Three motor leads must plug into a drone's speed controller in one push and stay watertight under a hose. The controller's wall is 3 mm thick with three 9.5 mm holes in a row at 11.5 mm pitch, though 5.2 mm rounds in the corners behind it thicken it to 3.4 mm at the outer edges of the outer two holes, and sockets begin 2.3 mm behind it; each 5 mm lead ends in a 6.5 mm bullet that reaches 14 mm in from the wall's outer face, with a 7.5 mm solder cup that stands 7 mm out, and the leads' right-angle bend ends 24 mm in front of the wall. This part holds and seals the three bullets, which carry up to 170 A each, on a wall that may reach 85 °C; 1,600 are needed a year.

One moulding for all three leads keeps them in a row and lets them mate together. It is the same both ways up, though: turned over, it swaps the outer two phases and the motor runs backwards. So mark its upper face before the leads are joined to the motor, and try the motor's direction before the propeller goes on. Silicone stands the hot wall and insulates the bullets. It is moulded over the three soldered pins, and the mould parts through their axes. Silicone doesn't bond to their gold plate by itself, so the pins and the lead ends must be cleaned first, and primed where the boot covers them. The 9.2 mm of each bullet that stays bare must be kept free of primer, which would insulate it in its socket. The bond closes the path for water along them, and keeps the smooth pins from sliding in the boot as they are plugged in.

Each nose is 10 mm across in its 9.5 mm hole, which squeezes it by 0.25 mm a side. Behind the wall a 10.8 mm barb snaps out and holds the plug against vibration. It tapers to 8.5 mm to enter the hole and ends 0.5 mm before the sockets. On the outer two noses a third of the barb's edge lands on the corner rounds, which press up to 0.7 mm into it; the soft silicone gives there, and the rest of the edge catches behind the flat wall.

Outside, a flange 35 x 12 mm and 4.5 mm thick stops the push and ties the noses together. Sleeves run on to 8.5 mm from the wall. They cover the solder cups by 1.5 mm and taper, so the leads don't bend at a hard edge.

The model, in build123d:

```python
"""Phase boot. Drawn free: the wall's holes squeeze its noses. It points along -z from the case's front face."""

from build123d import *

UP = (Align.CENTER, Align.CENTER, Align.MIN)
LEAD_D = 5
LEAD_PITCH = 11.5
CASE_WALL = 3
LEAD_XS = (-LEAD_PITCH, 0, LEAD_PITCH)
BOOT_HOLE, BOOT_SQUEEZE, BOOT_BARB_D, BOOT_BARB_L, BOOT_TIP_D = 9.5, 0.5, 10.8, 1.8, 8.5
BOOT_W, BOOT_H, BOOT_T, BOOT_SLEEVE_D, BOOT_SLEEVE_L = 35, 12, 4.5, 9.5, 4
PLUG_D, PLUG_L, PLUG_CUP_D, PLUG_CUP = 6.5, 14, 7.5, 7


def turned(points):
    """The solid that a half section (r, z) sweeps about z."""
    with BuildPart() as body:
        with BuildSketch(Plane.XZ):
            Polygon(*points, align=None)
        revolve(axis=Axis.Z)
    return body.part


def make_phase_plug():
    return turned([(0, PLUG_CUP), (PLUG_CUP_D / 2, PLUG_CUP), (PLUG_CUP_D / 2, 0), (PLUG_D / 2, 0), (PLUG_D / 2, 1 - PLUG_L), (PLUG_D / 2 - 1, -PLUG_L), (0, -PLUG_L)])


nose, rear, tip = (BOOT_HOLE + BOOT_SQUEEZE) / 2, BOOT_T + BOOT_SLEEVE_L, -CASE_WALL - BOOT_BARB_L
with BuildPart() as boot:
    with BuildSketch():
        SlotOverall(BOOT_W, BOOT_H)
    extrude(amount=BOOT_T)
    fillet(boot.edges().group_by(Axis.Z)[-1], 0.8)
    with Locations(*[(x, 0) for x in LEAD_XS]):
        add(turned([(0, tip), (BOOT_TIP_D / 2, tip), (BOOT_BARB_D / 2, -CASE_WALL - 0.4), (BOOT_BARB_D / 2, -CASE_WALL), (nose, -CASE_WALL), (nose, BOOT_T),
                    (BOOT_SLEEVE_D / 2, PLUG_CUP + 0.5), (BOOT_SLEEVE_D / 2 - 1, rear), (0, rear)]))
        add(make_phase_plug(), mode=Mode.SUBTRACT)
        Cylinder(LEAD_D / 2, rear, align=UP, mode=Mode.SUBTRACT)

result = boot.part
```
